Front plate of a rinse dryer's powered door. It holds a round window and hangs between two arms. Datum: window centre on the plate's back, x right, y up.

- Behind it: pane 210 diameter, and a ring 275 diameter that clamps the pane with four M5 slotted screws on 127 mm radius, at 45°. A sealing cord pushes back with 230 N.
- Clear view: 150 or more.
- Arms: inner faces at x = ±209; three M4 screws each, at y = −45, 0, 45, 6.35 in front of the back. The plate grows 2 mm when warm.
- Studs on the back: M6, 9.5 long, at (±170, 84).
- Magnet 8 × 5 at (54, 133), 1 mm below the back.
- Gas tube, 3 mm, flush in the back from (−113, −74) to the left edge.
- Top edge below y = 154.
- Wet, acid traces. 150 a year.

I make it 414 mm wide, which leaves 2 mm to each arm: spacers fill it on one side, and the other is free for growth. The plate is routed from 12.7 mm polypropylene, which resists acid and is thick enough for M4 threads in its edges and for M6 inserts. Their holes are 10.5 mm deep and leave 2.2 mm in front.

The window is 178 mm clear, so the 210 mm pane is backed by a 16 mm rim. Its front edge is bevelled 6.35 mm at 45°, which opens the view from the side.

The four clamping screws share 230 N, about 58 N each. Their heads are sunk 4 mm, below the surface, and press on the plastic with about 1.2 MPa, little enough to limit creep.

The back is routed first: magnet seat, insert holes, and a groove 2.92 mm wide that grips the 3 mm tube. Then the plate is turned over for bevel and rounded edges. It reaches from −153 to 140.

CAD program (build123d, mm):

```python
"""Door plate."""

import math
from build123d import *

SLAB = 12.7  # 1/2 in plate
CLEAR = {3: 3.4, 4: 4.5, 5: 5.5, 6: 6.6, 8: 9}  # clearance holes
G18, G14, G38, PIPE = 9.73, 13.16, 16.66, 26.7  # pipe threads G1/8, G1/4, G3/8; 3/4 in pipe and its thread
PITCH = {2: 0.4, 3: 0.5, 4: 0.7, 5: 0.8, 6: 1, 8: 1.25, 12: 1.5, 20: 1.5, G18: 0.907, G14: 1.337, G38: 1.337, PIPE: 1.814}  # of tapped holes
TAP_DRILL = {2: 1.6, 3: 2.5, 4: 3.3, 5: 4.2, 6: 5, 8: 6.8, 12: 10.5, 20: 18.5, G18: 8.8, G14: 11.8, G38: 15.5, PIPE: 25}
DRILL_POINT = 118
X = Vector(1, 0, 0)
Z = Vector(0, 0, 1)
DOOR_MAGNET_AT = (54, 133)
DOOR_MAGNET_SINK = 1
DOOR_W = 414
DOOR_TOP = 140
DOOR_BOTTOM = -153
WINDOW_D = 178
WINDOW_BEVEL = 6.35
DOOR_SCREW_R = 127
DOOR_SCREW_SINK = 4
DOOR_EDGE_R = 1
DOOR_SCREW_HEAD = 10
FEED_GROOVE_W = 2.92  # grips the tube in the door's back
SEAL_FEED_D = 3
SEAL_FEED_U = -113
SEAL_FEED_V = -74
SEAL_FEED_END = (-211.5, -98, -33)
ARM_SCREW_VS = (-45, 0, 45)
DOOR_STUDS = [(s * 170, 84) for s in (-1, 1)]
STUD_INSERT = (7, 6, 10)  # heat-set in the door's back
MAGNET = (8, 5)
MAGNET_FIT = 0.2
LOW = (Align.CENTER, Align.CENTER, Align.MIN)
CORNER = (Align.MIN,) * 3


def aim(at, way, x=None):
    return Plane(origin=at, x_dir=x, z_dir=way).location


def polar(r, angle):
    return r * math.cos(math.radians(angle)), r * math.sin(math.radians(angle))


def circle_of(r, count, start=0):
    return [polar(r, start + 360 * k / count) for k in range(count)]


def at_z(z, points):
    return [(x, y, z) for x, y in points]


def drill(d, depth, mouths, way=-Z):
    with Locations(*[aim(p, way) for p in mouths]):
        Cylinder(d / 2, depth, align=LOW, mode=Mode.SUBTRACT)


def blind(d, depth, mouths, way=-Z):
    """Holes that end in the drill's point."""
    hole = outline([(0, 0), (d / 2, 0), (d / 2, depth), (0, depth + d / 2 / math.tan(math.radians(DRILL_POINT / 2)))], Plane.XZ)
    with Locations(*[aim(p, way) for p in mouths]):
        add(Solid.revolve(hole.face(), 360, Axis.Z), mode=Mode.SUBTRACT)


def tap(d, depth, mouths, way=-Z):
    """Blind threads, drilled two pitches deeper."""
    blind(TAP_DRILL[d], depth + 2 * PITCH[d], mouths, way)
    drill(d, depth, mouths, way)


def block(x0, x1, y0, y1, z0, z1, mode=Mode.ADD):
    with Locations((x0, y0, z0)):
        Box(x1 - x0, y1 - y0, z1 - z0, align=CORNER, mode=mode)


def outline(points, plane=Plane.XY):
    """A closed outline; a third number rounds that corner."""
    flat = [p[:2] for p in points]
    clockwise = sum(a[0] * b[1] - b[0] * a[1] for a, b in zip(flat, flat[1:] + flat[:1])) < 0
    with BuildSketch(plane) as sketch:
        Polygon(*(flat[::-1] if clockwise else flat), align=None)
        for p in points:
            if len(p) > 2 and p[2]:
                fillet(sketch.vertices().sort_by_distance((p[0], p[1], 0))[0], p[2])
    return sketch.sketch


def turn(*points, mode=Mode.ADD):
    """Revolves an outline of radii and heights about z."""
    revolve(outline(list(points), Plane.XZ), Axis.Z, mode=mode)


def feed_groove():
    """Runs out at the door's left edge."""
    with BuildSketch() as sketch:
        SlotCenterPoint(((SEAL_FEED_U + SEAL_FEED_END[0]) / 2, SEAL_FEED_V), (SEAL_FEED_U, SEAL_FEED_V), FEED_GROOVE_W)
    return sketch.sketch


with BuildPart() as part:
    block(-DOOR_W / 2, DOOR_W / 2, DOOR_BOTTOM, DOOR_TOP, 0, SLAB)
    fillet(part.edges().group_by(Axis.Z)[-1], DOOR_EDGE_R)
    turn((0, 0), (WINDOW_D / 2, 0), (WINDOW_D / 2, SLAB - WINDOW_BEVEL), (WINDOW_D / 2 + WINDOW_BEVEL, SLAB), (0, SLAB), mode=Mode.SUBTRACT)
    for d, depth in ((CLEAR[5], SLAB), (DOOR_SCREW_HEAD, DOOR_SCREW_SINK)):
        drill(d, depth, at_z(SLAB, circle_of(DOOR_SCREW_R, 4, 45)))
    for s in (-1, 1):
        tap(4, 15, [(s * DOOR_W / 2, v, SLAB / 2) for v in ARM_SCREW_VS], -s * X)
    drill(MAGNET[0] - MAGNET_FIT, MAGNET[1] + DOOR_MAGNET_SINK, [(*DOOR_MAGNET_AT, 0)], Z)
    drill(STUD_INSERT[0], STUD_INSERT[2] + 0.5, at_z(0, DOOR_STUDS), Z)
    extrude(feed_groove(), amount=SEAL_FEED_D, mode=Mode.SUBTRACT)

result = part.part
```
